- Job: cushions the end of a rocker's swing on a 40 kg rover, where a steel pin on the arm comes up against the body's floor.
- Pin: 12 mm in diameter, standing 30 mm out of the arm's face, 52 mm from the rocker's pivot.
- Floor: a flat aluminium plate. Its edge is 13 mm from the arm's face, so it covers only the outer 17 mm of the pin.
- At the end of travel, 24°, the pin's axis is 7 mm under the plate. Contact should begin one or two degrees earlier.
- Load: up to 1.1 kN, if one wheel's weight rests on one stop.
- Outdoors, in dust and sun.
- Eight a year.

With the pin's axis 7 mm under the plate, 1 mm is left over bare steel. A 2 mm wall fills that gap and is squeezed to half at 24°. It first touches when the axis is 8 mm under the plate, which is at 22.8°.

EPDM stands sun and weather. Tube of 12 mm bore and 16 mm outside is a stock form, so the part is one straight cut, 30 mm long, to cover the whole pin. It needs no collar or lip, because it is glued on.

Only 17 mm of its length works against the plate. Under the full 1.1 kN the rubber may give more than the planned 1 mm, and then the steel pin meets the plate as a hard stop. That squeeze is still to be tested.

CAD program (OpenSCAD, mm):

```openscad
// Stop sleeve.

$fn = 96;

STOP_D = 16;
STOP_L = 30;
STOP_PIN = 12;

eps = 0.01;

module barrel(outside, z0, z1, bore) {
    translate([0, 0, z0])
        difference() {
            cylinder(d = outside, h = z1 - z0);
            translate([0, 0, -eps])
                cylinder(d = bore, h = z1 - z0 + 2 * eps);
        }
}

barrel(STOP_D, 0, STOP_L, STOP_PIN);
```
